This short shaft ties a servo's rotating front cap to its two bearings. Stations run rearward from the front bearing's front face.

- Cap: aluminium, bore 21 mm from -6.5 to 0, with a counterbore 26.4 mm across from -8 to -6.5. Nothing may stand forward of -8.
- Bearings: 20 mm bore, 7 mm wide, starting at 0 and 20 mm. Their inner rings turn with the shaft. The front ring bears on the cap's rear end, and a spacer of 20.1 mm bore fills the 13 mm between the two rings.
- Retainer: clamps the rear ring at 27 mm with three M2.5 × 8 screws on a 14 mm circle. Its pilot reaches in to 25.8 mm and must never touch the shaft. Screw tips reach 21 mm.
- Load: 320 N across the axis at -9.5 mm, or 320 N pulling the cap forward.
- The drum's weight should stay low.
- Speed 275 rpm; 1,500 a year.

Turned from 303 stainless bar, the shaft is ground on its seat and both journals in one holding, so cap and bearings share an axis.

The journals are 20.002 to 20.011 mm, a light press for turning inner rings. Between them the waist drops to 19.6 mm, so the front ring, which goes on over the shaft's rear end, is not pressed over the whole length. The 21.04 mm seat grips the cap by 0.04 mm. A 26 mm head, 1.5 mm thick, takes forward pull, so that does not rest on the press fit.

A 16 mm bore, 23 mm deep, removes about 37 g. Across the axis, 320 N × 13 mm to the front bearing's centre gives only 9 MPa in the 2 mm wall.

The rear stays solid for three M2.5 threads, 5.5 mm deep. It ends at 25 mm, 0.8 mm short of the pilot, so the screws clamp the bearing and not the shaft.

The model, in FreeCAD:

```python
"""Shaft, about z, which points rearward. The front bearing's front face, station 0, lies at z = -29."""

import math
import FreeCAD as App
import Part
from FreeCAD import Vector

FLANGE_T = 3.5
RUN_GAP = 0.5  # between drum and flange
RING_L = 31.5
CAP_T = 3
CHAMFER = 0.5
LEAD_IN = 0.3
RING_REAR_Z = -FLANGE_T - RUN_GAP
RING_Z = RING_REAR_Z - RING_L
FACE_Z = RING_Z - CAP_T
M2_5 = (2.5, 0.45, 2.05, 2.9)
RECESS_DEEP = 1.5
BEARING_BORE = 20
BEARING_W = 7
FRONT_BEARING_Z, REAR_BEARING_Z = -29, -9
SHAFT_HEAD_D = 26
SHAFT_HEAD_T = 1.5
SHAFT_SEAT_D, SHAFT_PRESS = 21, 0.04
JOURNAL_D = BEARING_BORE + 0.006
WAIST_D, JOURNAL_OVER = 19.6, 0.5
SHAFT_Z = FACE_Z + RECESS_DEEP
SHAFT_BORE, SHAFT_BORE_DEEP = 16, 23
PILOT_L = 1.2
RETAINER_PCD, RETAINER_SCREWS, RETAINER_THREAD = 14, 3, (5.5, 7)  # thread and drill depth
FLOOR_Z = REAR_BEARING_Z + BEARING_W
DRAW_GAP = 0.8  # between retainer and shaft: the screws clamp the inner rings even when both are 0.12 narrow
SHAFT_END_Z = FLOOR_Z - PILOT_L - DRAW_GAP


def circle_of(pcd, count, start=0):
    return [(pcd / 2 * math.cos(a), pcd / 2 * math.sin(a)) for a in (math.radians(start + 360 * k / count) for k in range(count))]


RETAINER_AT = circle_of(RETAINER_PCD, RETAINER_SCREWS)
SHAFT_SECTION = [
    (SHAFT_BORE, SHAFT_Z, CHAMFER), (SHAFT_HEAD_D, SHAFT_Z, LEAD_IN), (SHAFT_HEAD_D, SHAFT_Z + SHAFT_HEAD_T), (SHAFT_SEAT_D + SHAFT_PRESS, SHAFT_Z + SHAFT_HEAD_T),
    (SHAFT_SEAT_D + SHAFT_PRESS, FRONT_BEARING_Z - 1.5), (JOURNAL_D, FRONT_BEARING_Z - CHAMFER),
    (JOURNAL_D, FRONT_BEARING_Z + BEARING_W + JOURNAL_OVER), (WAIST_D, FRONT_BEARING_Z + BEARING_W + JOURNAL_OVER + 1),
    (WAIST_D, REAR_BEARING_Z - JOURNAL_OVER - 1), (JOURNAL_D, REAR_BEARING_Z - JOURNAL_OVER), (JOURNAL_D, SHAFT_END_Z, CHAMFER), (0, SHAFT_END_Z),
    (0, SHAFT_Z + SHAFT_BORE_DEEP + SHAFT_BORE / 2 * math.tan(math.radians(20))), (SHAFT_BORE, SHAFT_Z + SHAFT_BORE_DEEP)]


def chamfered(corners):
    """The corners of a half section as points on the XZ plane, each chamfer drawn out."""
    points = [Vector(c[0] / 2, 0, c[1]) for c in corners]
    out = []
    for k, (corner, p) in enumerate(zip(corners, points)):
        beside = (points[k - 1], points[(k + 1) % len(points)])
        out += [p + (q - p).normalize() * corner[2] for q in beside] if len(corner) > 2 else [p]
    return out


def half_section(corners):
    points = chamfered(corners)
    return Part.Face(Part.makePolygon(points + points[:1]))


def tapped(at, thread, depth, drilled=0):
    """The cutters of a tapped hole down from a point, with a countersunk mouth."""
    major, _, core, mouth = thread
    down = Vector(0, 0, -1)
    cutters = [Part.makeCylinder(major / 2, depth, at, down), Part.makeCone(mouth / 2, 0, mouth / 2, at, down)]
    if drilled:
        cutters.append(Part.makeCylinder(core / 2, drilled, at, down))
    return cutters


shaft = half_section(SHAFT_SECTION).revolve(Vector(0, 0, 0), Vector(0, 0, 1), 360)
for x, y in RETAINER_AT:
    for cutter in tapped(Vector(x, y, SHAFT_END_Z), M2_5, *RETAINER_THREAD):
        shaft = shaft.cut(cutter)

result = shaft
Part.show(result)
```
